Six flat spokes on one side of a cable reel have to be tied to its 50 mm steel shaft. They start 60 mm from the shaft's centre, run out to a rim of 820 mm, and are 20 mm thick across the turn. Their outer faces lie in one plane, which is the datum; the bearing stand begins 14 mm outside it. Their inner faces, 25 mm behind it, are welded to the drum's side disc, which is 580 mm across and itself welded to the shaft. The full reel carries 215 kg of cable, and its motor turns it with up to 580 N m. It works in the open at the tail of a mine vehicle, in wet and dirt. The workshop cuts and welds plate. 60 reels a year.

With 14 mm to the stand, the joint must be flat: a plain disc laid on the spokes and welded to them and to the shaft. I cut it from 6 mm S235, which leaves 8 mm of running clearance.

It is 400 mm across, so it covers each spoke from 60 to 200 mm out. That gives 140 mm of edge on both sides of the spoke for weld. No torch reaches that edge in the 25 mm gap once the spokes stand on the drum's side disc, so they are welded to the hub disc first, from behind. Then the whole slides onto the shaft, and the spokes are welded to the side disc from 200 to 290 mm out, where they lie open.

The bore is 50.2 mm, so the disc slides along the shaft to its place. If this weld alone took the motor's torque, 580 N m at 25 mm radius is 23 kN. On 157 mm of weld with a 4 mm throat that is 37 MPa. The finished reel is painted.

CAD program (build123d, mm):

```python
"""Hub disc."""

from functools import cache
from build123d import *

def at_z(z):
    return Pos(0, 0, z)


WELD_PLAY = 0.2  # of a boss or tube in the plate that it is welded into
REEL_DISC_T = 6
REEL_SHAFT = 50
HUB_DISC = 400
CUT = Mode.SUBTRACT


def pattern(place, points, flip=False):
    """Places at points of a sketch, for screws whose heads lie on its +z side, or with flip on the other."""
    return [place * Pos(point) * Rot(180 * flip, 0, 0) for point in points]


def bosses(diameter, length, points=((0, 0),), place=Location(), mode=Mode.ADD):
    """Round bosses that rise from points of a sketch."""
    with Locations(*pattern(place, points)):
        Cylinder(diameter / 2, length, align=(Align.CENTER, Align.CENTER, Align.MIN), mode=mode)


def holes(diameter, points=((0, 0),), place=Location(), depth=None):
    """Holes at points of a sketch: right through, or to a depth toward its +z (negative: toward -z)."""
    length, start = (abs(depth), min(depth, 0)) if depth else (10000, -5000)
    bosses(diameter, length, points, place * at_z(start), CUT)


@cache
def make_hub_disc():
    with BuildPart() as part:
        bosses(HUB_DISC, REEL_DISC_T)
        holes(REEL_SHAFT + WELD_PLAY)
    return part.part


result = make_hub_disc()
```
